Users pull this knob out to choose a column on a label gun's print head, then twist it to set the character. They do it with two fingers, sometimes inky ones.

Measured outward from the head's middle plane, the shaft ends in a hexagon of 4.6 mm across flats, up to 20.6 mm, with a 1.8 mm pilot hole in its end for a 2.2 x 9.5 screw (head 4.2 mm across, 1.8 mm high). The screw's point must stop at 12.6 mm. The knob's inner face turns against a pointer's yoke, which ends at 15.3 mm; leave it a little play.

Nothing may stand out more than 27 mm, since the gun goes into a pouch. When the head is down, the case comes within 9.5 mm of the knob's axis. The pull is about 6 N. Quantity: 200,000 a year.

Grip comes first, within a radius of 9.5 mm: I take a 15.5 mm diameter with 28 flutes, 0.4 mm deep, which run along the axis and so come straight out of the mould. The knob starts at 15.45 mm, leaving the yoke 0.15 mm, and ends at 24 mm, inside the pouch's 27.

It is moulded in ABS. A solid plug this thick would sink, so a ring 6.75 mm deep is cored out between rim and hub. That leaves about 1.5 mm of rim under the flutes.

The hub has a hexagon socket, 4.8 mm across flats and 5.15 mm deep, that carries the twist. The screw only has to hold the pull. Its head sits in a 4.6 mm counterbore, 1.9 mm deep, so it ends just below the surface and fingers don't catch on it. 1.5 mm of floor remains under the head. The outer edge has a 45° chamfer of 0.87 mm.

The model, in FreeCAD:

```python
"""Knob. Y points outward along the shaft's axis; y = 0 is the knob's inner face, 15.45 mm from the head's middle plane."""

import math

import FreeCAD as App
import Part
from FreeCAD import Vector

slope = 1
arm_in = 11.5
head_half = arm_in
hex_af = 4.6
shaft_end = 20.6
yoke_t = 3.8
knob_d = 15.5
knob_end = 24
flutes = 28
knob_from, knob_seat = head_half + yoke_t + 0.15, shaft_end + 1.5

length = knob_end - knob_from
draft = math.tan(math.radians(slope))

origin = Vector(0, 0, 0)
axis = Vector(0, 1, 0)


def revolved(points):
    points = [Vector(x, y, 0) for x, y in points]
    face = Part.Face(Part.makePolygon(points + points[:1]))
    return face.revolve(origin, axis, 360)


# drafted body, with its outer end chamfered
chamfer_y = (length - 1) / (1 - draft)
knob = revolved([
    (0, 0),
    (knob_d / 2, 0),
    (knob_d / 2 - chamfer_y * draft, chamfer_y),
    (knob_d / 2 - 1, length),
    (0, length),
])

# the flutes widen toward the outer end
flute = Part.makeCone(0.65, 0.65 + length * draft, length, Vector(knob_d / 2 + 0.25, 0, 0))
flute = flute.rotated(origin, Vector(1, 0, 0), -90)
knob = knob.cut([flute.rotated(origin, axis, i * 360 / flutes) for i in range(flutes)])
knob = knob.rotated(origin, axis, 180 / flutes)

# cored; its socket takes the shaft's hexagon, and a sunk screw holds it on
core = length - 1.8
knob = knob.cut(revolved([
    (4, 0),
    (knob_d / 2 - 1.9, 0),
    (knob_d / 2 - 1.9 - core * draft, core),
    (4 + core * draft, core),
]))

hex_r = (hex_af + 0.2) / math.cos(math.radians(30)) / 2
corners = [
    Vector(hex_r * math.cos(math.radians(60 * i)), 0, hex_r * math.sin(math.radians(60 * i)))
    for i in range(6)
]
socket = Part.Face(Part.makePolygon(corners + corners[:1]))
knob = knob.cut(socket.extrude(Vector(0, shaft_end - knob_from, 0)))

outer_end = Vector(0, length, 0)
knob = knob.cut(Part.makeCylinder(2.4 / 2, knob_end - shaft_end, outer_end, -axis))
knob = knob.cut(Part.makeCylinder(4.6 / 2, knob_end - knob_seat, outer_end, -axis))

result = knob
Part.show(result)
```
